Behind and beside the right calf, this shell passes the leg's push to an upright tube on the outer side of an ankle brace. With the tube's axis and the lower pair of screws as datums, two holders meet its outer face 15.5 mm toward the leg, each with M3 screws 5 mm forward and 5 mm rearward, at heights 0 and 39 mm; a strap is held by two 3 mm rivets at the same fore-and-aft places, 19.5 mm up, crosses the shin and closes on hook tape glued round the shell's back; and the calf, 110 to 125 mm wide with a soft lining, is centred 85.5 mm inward and 12 mm rearward. Stairs bring up to 136 N through the strap and 12 N m of twist about the tube. It should be light, spring open to admit the leg, and leave screw heads out of the skin's way; 100 a year, in sweat.

The shell has to be stiff at the tube and springy at its free end. Two thin walls of PA12, 1 and 0.9 mm, with six hoop ribs between them do this. At the tube they stand 12 mm deep overall, about a hundred times stiffer than the same nylon in one wall; at the free end they close to 3.5 mm.

Powder printing makes the hollow without a mould. It stands on its lower edge, so that layers run round the calf. Fifteen 4 mm vents in the inner wall let loose powder out. Solid lands 20 mm wide take the screws, whose heads sink to a 4.5 mm floor; the rivets have a 2.5 mm floor. The outer wall's top edge flares outward, away from the calf; the inner wall runs straight up to 72 mm, and the soft lining covers its edge. The rear upper screw hole is the weak spot, and sets the depth at the tube. A shell 8 mm deep would have an estimated 48 MPa there under 136 N, at which PA12 breaks, and still about 38 if it were filled solid. The 12 mm nearly double the bending strength through the screw holes, and leave about 22 MPa under 115 N and 26 under 136 N. These are estimates, and stairs load the hole daily, so the shell needs a load test. The depth has a price: the shell takes about 1.7 times the pull to spring open that an 8 mm one would.

The holders fix the outer face, so the added 4 mm go inward. With CALF_R, the outer wall's radius, at 72 mm the calf keeps its room, but 89.5 mm from the tube's axis: the 85.5 mm asked is missed by 4 mm, and no shape in PA12 was found that keeps it and is strong enough. The footplate's designer is asked to set the tube 4 mm further out from the foot, or the shell would push the calf inward. Whether the brace can take the 89.5 mm is for the lead engineer to decide before the shell is made.

The model, in build123d:

```python
"""Cuff shell.

x points forward, y inward and z up, from the outer wall's axis at the shell's lower edge.
The tube's axis stands at x = 12, y = -87.5, the calf's at x = 0, y = 2, and the lower screws at z = 14.5.
COLLAR_Z, GUIDE_Z and SHELL_Z are heights above the ankle's hinge.
"""

from build123d import *

COLLAR_Z = 278.5
GUIDE_Z = 239.5
CUFF_SCREW_X = 5
CALF_X = -12
CALF_R = 72  # the outer wall; the calf's room lies within the inner one
SHELL_Z, SHELL_H, SHELL_CORNER_R = 225, 72, 15
SHELL_T, LINER_T = 1, 0.9  # the outer wall, and the inner one on which the pad is glued
SHELL_FLAT, TONGUE_R, TONGUE_ANGLE = 22, 26, 20
SHELL_START = 100  # the inner end stops short of the calf's widest place
HOOP_W, HOOP_ROOT, HOOP_END, HOOP_COUNT = 0.8, 12, 3.5, 6  # deepest at the upright, where the strap's pull bends them most: 8 would break at the rear upper screw on stairs
VENT_D, VENT_ANGLES = 4, (140, 190, 240)  # the powder leaves here and at both ends
LAND_W, LAND_R, LAND_T, WELL_D = 20, 3, 4.5, 6.5  # solid lands carry the cuff's twist into the screws, whose heads lie sunk in them
COLLAR_LAND_H = 16
GUIDE_LAND_H = 10
RIVET_LAND_W, RIVET_LAND_T = 22, 2.5
FLARE_Z, FLARE_R, FLARE_ANGLE = 65, 8, 48
BEAD_Z, BEAD_W, BEAD_H, BEAD_FROM, BEAD_TO = 5.5, 7, 1, 115, 255
RIVET_HOLE = 3.1
CUFF_HOLE = 3.4
ANCHOR_Z = (COLLAR_Z + GUIDE_Z) / 2 - SHELL_Z
HOOP_PITCH = (FLARE_Z - HOOP_W) / (HOOP_COUNT - 1)


def polar(radius, degrees):
    return Vector(radius, 0).rotate(Axis.Z, degrees)


def span(x0, x1, y0, y1, radius=0):
    """A rectangle between its limits."""
    with BuildSketch() as sketch:
        with Locations(((x0 + x1) / 2, (y0 + y1) / 2)):
            Rectangle(x1 - x0, y1 - y0)
        if radius:
            fillet(sketch.vertices(), radius)
    return sketch.sketch


TONGUE = Vector(SHELL_FLAT, TONGUE_R - CALF_R)
CUFF_SCREWS = [(way * CUFF_SCREW_X - CALF_X, z - SHELL_Z) for z in (COLLAR_Z, GUIDE_Z) for way in (-1, 1)]
RIVETS = [(way * CUFF_SCREW_X - CALF_X, ANCHOR_Z) for way in (-1, 1)]
LEG, LEG_R = Vector(0, (HOOP_ROOT - HOOP_END) / 2), CALF_R - (HOOP_ROOT + HOOP_END) / 2


def cuff_line(radius, inset, start, tongue):
    """Round the calf, along the flat at the upright, and into the tongue."""
    with BuildLine() as line:
        back = CenterArc((0, radius + inset - CALF_R), radius, start, 270 - start)
        Line(back @ 1, (SHELL_FLAT, inset - CALF_R))
        CenterArc(TONGUE, TONGUE_R - inset, 270, tongue)
    return line.wire()


def across(spot, outward):
    """The upright plane through a layer of the cuff: x outward, y up."""
    return Plane(spot, x_dir=polar(1, outward), z_dir=polar(1, outward - 90))


def wall_plan(outer, inner):
    """The shell's plan from so far inside its outer face to so far inside its inner one."""
    lines = [cuff_line(CALF_R - outer, outer, SHELL_START, TONGUE_ANGLE), cuff_line(LEG_R + inner, HOOP_ROOT - inner, SHELL_START, TONGUE_ANGLE)]
    with BuildSketch() as sketch:
        with BuildLine():
            add(lines)
            for end in (0, 1):
                Line(lines[0] @ end, lines[1] @ end)
        make_face()
    return sketch.sketch


with BuildPart() as part:
    with BuildSketch(across(polar(CALF_R - SHELL_T / 2, SHELL_START), SHELL_START)):
        with BuildLine():
            Line((0, 0), (0, FLARE_Z))
            JernArc((0, FLARE_Z), (0, 1), FLARE_R, -FLARE_ANGLE)
        trace(line_width=SHELL_T)
    sweep(path=cuff_line(CALF_R - SHELL_T / 2, SHELL_T / 2, SHELL_START, TONGUE_ANGLE))
    with BuildSketch():
        trace(cuff_line(LEG_R + LINER_T / 2, HOOP_ROOT - LINER_T / 2, SHELL_START, TONGUE_ANGLE), LINER_T)
    extrude(amount=SHELL_H, dir=(0, 0, 1))
    with BuildSketch(*(Plane.XY.offset(k * HOOP_PITCH) for k in range(HOOP_COUNT))):
        add(wall_plan(SHELL_T / 2, LINER_T / 2))
    extrude(amount=HOOP_W, dir=(0, 0, 1))
    with BuildSketch(Plane.XZ.offset(CALF_R - SHELL_T / 2)):
        for z, height in ((COLLAR_Z, COLLAR_LAND_H), (GUIDE_Z, GUIDE_LAND_H)):
            with Locations((-CALF_X, z - SHELL_Z)):
                RectangleRounded(LAND_W, height, LAND_R)
    extrude(amount=(SHELL_T + LINER_T) / 2 - HOOP_ROOT)
    with BuildSketch(Plane.XZ.offset(CALF_R - SHELL_T / 2)), Locations((-CALF_X, ANCHOR_Z)):
        Rectangle(RIVET_LAND_W, HOOP_PITCH + 3)
    extrude(amount=SHELL_T / 2 - RIVET_LAND_T)
    with BuildSketch(across(polar(CALF_R, BEAD_FROM), BEAD_FROM)), Locations((0, BEAD_Z)):
        Ellipse(BEAD_H, BEAD_W / 2)
        Rectangle(BEAD_W, 2 * BEAD_W, align=(Align.MAX, Align.CENTER), mode=Mode.SUBTRACT)
    revolve(axis=Axis.Z, revolution_arc=BEAD_TO - BEAD_FROM)
    ends = ((polar(CALF_R, SHELL_START), SHELL_START + 10, -1), (TONGUE + polar(TONGUE_R, 270 + TONGUE_ANGLE), 270 + TONGUE_ANGLE / 2, 1))
    for spot, outward, way in ends:
        with BuildSketch(Plane(spot, x_dir=polar(way, outward + 90), z_dir=polar(way, outward))):
            add(span(-SHELL_CORNER_R - 1, SHELL_CORNER_R, -SHELL_CORNER_R, SHELL_H + SHELL_CORNER_R))
            add(span(-3 * SHELL_CORNER_R, -1, -0.2, SHELL_H + 0.2, SHELL_CORNER_R), mode=Mode.SUBTRACT)
        extrude(amount=SHELL_CORNER_R, both=True, mode=Mode.SUBTRACT)
    for angle in VENT_ANGLES:
        with BuildSketch(Plane(LEG + polar(LEG_R, angle), x_dir=polar(1, angle + 90), z_dir=polar(1, angle))), Locations((0, FLARE_Z / 2)):
            with GridLocations(0, HOOP_PITCH, 1, HOOP_COUNT - 1):
                Circle(VENT_D / 2)
        extrude(amount=1.5 * LINER_T, both=True, mode=Mode.SUBTRACT)
    for spots, floor in ((CUFF_SCREWS, LAND_T), (RIVETS, RIVET_LAND_T)):
        with BuildSketch(Plane.XZ.offset(CALF_R - floor)), Locations(*spots):
            Circle(WELL_D / 2)
        extrude(amount=-HOOP_ROOT, mode=Mode.SUBTRACT)
    with BuildSketch(Plane.XZ.offset(CALF_R)):
        with Locations(*CUFF_SCREWS):
            Circle(CUFF_HOLE / 2)
        with Locations(*RIVETS):
            Circle(RIVET_HOLE / 2)
    extrude(amount=-LAND_T, mode=Mode.SUBTRACT)

result = part.part
```
